Please design the front half of the outer skin of a steam torch's water jacket. Water runs between this skin and a turned liner.

Measure x from the liner's end nearest the furnace tube. The liner is 130 mm in diameter, but recessed from x = 27 to 259: a seat of 127.5 mm diameter, 3 mm wide, at each end, and a waist of 119.5 mm between them. The rear half meets yours on the vertical plane through the axis. In that plane sit two water elbows with 10 mm spigots, on top at x = 226 and underneath at x = 196. A yoke hollowed to 65 mm radius sits on top from x = 252 to 276.

Allow for water at 3 bar, about 1 L/min. The flame gives off up to 1.8 kW.

You will need 80 a year. The rear half has the same outline, so 160 halves share any tooling, and one small tool is affordable.

At 160 halves a year one small press tool pays, and it forms shell and dimples together. The sheet is 1.2 mm 316L, which resists the cooling water and welds well.

The half shell is 232 mm long and 130 mm across outside, flush with the liner's ends, so the yoke sits on both once the weld beads under it are ground flush. Inside it measures 127.6 mm and lies on the liner's seats, where it is welded all round.

Over the waist the gap is (127.6 - 119.5) / 2 = 4 mm. The 44 dimples are 4 mm deep, so each touches the liner and can be spot welded there. Between the rows each weld ties down about 54 x 14 mm of skin: at 0.3 N/mm² that is some 230 N. The outermost rows stop 32 mm short of the seam between the halves, so each of their welds may have to hold 54 x 39 mm, some 630 N. Round a 5 mm spot the sheet yields only at about π x 5 x 1.2 mm x 100 N/mm² = 1.9 kN.

Neighbouring rows are offset by 27 mm, and a dimple is about as wide, so water flowing round the jacket has to wind between them.

Half of each 10 mm water port lies in this piece. The ports are drilled after the halves are welded, so their edges match.

The model, in FreeCAD:

```python
"""Jacket skin."""

import math
import FreeCAD as App
import Part
from FreeCAD import Vector

JACKET_L = 286
JACKET_D = 130
QUILT_T = 1.2
QUILT_XS = (27, 259)
QUILT_GAP = 0.1
WATER_SPIGOT = 10
DIMPLE_ROWS, DIMPLE_TURN, DIMPLE_PITCH, DIMPLE_R, DIMPLE_DEEP, DIMPLE_BLEND = range(-5, 6), 12.4, 27, 23, 4, 6
DIMPLE_STEPS = (-3.5, -1.5, 0.5, 2.5)
WATER_PORTS = [(226, 1), (196, -1)]  # along the jacket, above or below
X_AXIS = Vector(1, 0, 0)


def dimple_at(row, step):
    """On the front half of the jacket, looking outward."""
    turn = App.Placement(Vector(), App.Rotation(X_AXIS, 90 + row * DIMPLE_TURN))
    x = JACKET_L / 2 + (-1) ** row * step * DIMPLE_PITCH
    return turn * App.Placement(Vector(x, 0, JACKET_D / 2), App.Rotation())


DIMPLES = [
    dimple_at(row, step) * App.Placement(Vector(0, 0, DIMPLE_R - DIMPLE_DEEP), App.Rotation())
    for row in DIMPLE_ROWS
    for step in DIMPLE_STEPS
]


def dimpled_drum(inset):
    """The front half of all that lies inside the skin's outer face, or inside a face so much further in."""
    start, length = QUILT_XS[0], QUILT_XS[1] - QUILT_XS[0]
    drum = Part.makeCylinder(JACKET_D / 2 - inset, length, Vector(start, 0, 0), X_AXIS)
    back = Part.makeBox(length, JACKET_D + QUILT_GAP / 2, 2 * JACKET_D, Vector(start, -QUILT_GAP / 2, -JACKET_D))
    drum = drum.cut(back)
    # the sphere's poles lie along the jacket and its seam faces outward, clear of the dish
    sphere = Part.makeSphere(DIMPLE_R + inset, Vector(), X_AXIS)
    for dimple in DIMPLES:
        drum = drum.cut(sphere.transformed(dimple.toMatrix()))
    return drum


def blend_dimples(piece, inset):
    dishes = [
        face for face in piece.Faces
        if isinstance(face.Surface, Part.Sphere) and math.isclose(face.Surface.Radius, DIMPLE_R + inset)
    ]
    return piece.makeFillet(DIMPLE_BLEND - inset, [rim for dish in dishes for rim in dish.Edges])


def quilted_half():
    half = dimpled_drum(0).cut(dimpled_drum(QUILT_T))
    for inset in (0, QUILT_T):
        half = blend_dimples(half, inset)
    return half


skin = quilted_half()  # both halves come from one die; they are seam welded all round, and spot welded to the liner in each dimple
for x, side in WATER_PORTS:
    skin = skin.cut(Part.makeCylinder(WATER_SPIGOT / 2, JACKET_D, Vector(x, 0, 0), Vector(0, 0, side)))

result = skin
Part.show(result)
```
